The wheel of a small water pump must raise 36 L/min by 10 m at 2,800 rpm, turning anticlockwise seen from above, with 0.62 N m on its shaft. Heights are from its top face. It grips a knurled brass hub, 16 mm in diameter and 13 mm long, flush with that face, which has a groove 14.4 mm across from 3 to 5 mm down. Under the vanes goes a separate 100 mm disc with a 28 mm eye, its upper face 10 mm down; it must become one piece with the wheel. The pump's cover is 2 mm above, and the casing comes within 52 mm of the axis. Water is at 5 to 30 °C. 4,000 a year.

At 2,800 rpm a radius of 50 mm gives 14.7 m/s at the rim, and u²/g is 22 m. I expect a little under half of that as head, about the 10 m needed, which a test must confirm; 2 mm remains to the casing.

Six vanes, 2.2 to 2.3 mm thick, curve backward from the eye nearly to the rim. With the lower disc fixed the wheel could not leave a mould, so this half is moulded open, in a straight pull. The vanes are 8.5 mm high: 7 mm is waterway and 1.5 mm enters grooves in the other disc, where ultrasonic welding joins them.

Glass-filled polypropylene stays stiff in water. The 3 mm disc is moulded directly over the brass hub, with a boss 8 mm long round it. Plastic fills the hub's groove and knurl, so no glue or press fit is needed.

The model, in CadQuery:

```python
"""Impeller."""

from math import cos, radians, sin
import cadquery as cq

WALL = 3  # thickness of the disc
IMPELLER_R = 50
EYE_R = 14
HUB_D, HUB_BOSS, HUB_GROOVE = 16, 8, (14.4, 2, 5)  # groove: diameter, width, and down to its lower edge
VANES = 6
VANE_H = 7
VANE_T = 2.4
VANE_SEAT = 1.5


def polar(r, angle):
    return r * cos(radians(angle)), r * sin(radians(angle))


def make_vane(thick):
    return (  # curved backward, for an anticlockwise turn seen from above
        cq.Workplane("XY")
        .moveTo(*polar(EYE_R + 3, 0))
        .threePointArc(polar(32, -55), polar(IMPELLER_R - 2.6, -92))
        .offset2D(thick / 2)
        .extrude(-WALL - VANE_H - VANE_SEAT, taper=0.6)
    )


def make_hub_seat():
    groove, wide, down = HUB_GROOVE  # the knurled brass hub fills this space; a nut on the shaft clamps the hub alone, and no plastic
    return (
        cq.Workplane("XY")
        .circle(groove / 2)
        .extrude(-HUB_BOSS)
        .union(cq.Workplane("XY").circle(HUB_D / 2).extrude(down - HUB_BOSS).translate((0, 0, -down)))
        .union(cq.Workplane("XY").circle(HUB_D / 2).extrude(wide - down))
    )


boss = (
    cq.Workplane("XZ")
    .polyline([(0, 0), (HUB_D / 2 + 3, 0), (HUB_D / 2 + 2, -HUB_BOSS), (0, -HUB_BOSS)])
    .close()
    .revolve(360, (0, 0, 0), (0, 1, 0))
)

impeller = cq.Workplane("XY").circle(IMPELLER_R).extrude(-WALL).union(boss)

vane = make_vane(VANE_T)
for i in range(VANES):
    impeller = impeller.union(vane.rotate((0, 0, 0), (0, 0, 1), i * 360 / VANES))

result = impeller.cut(make_hub_seat())
```
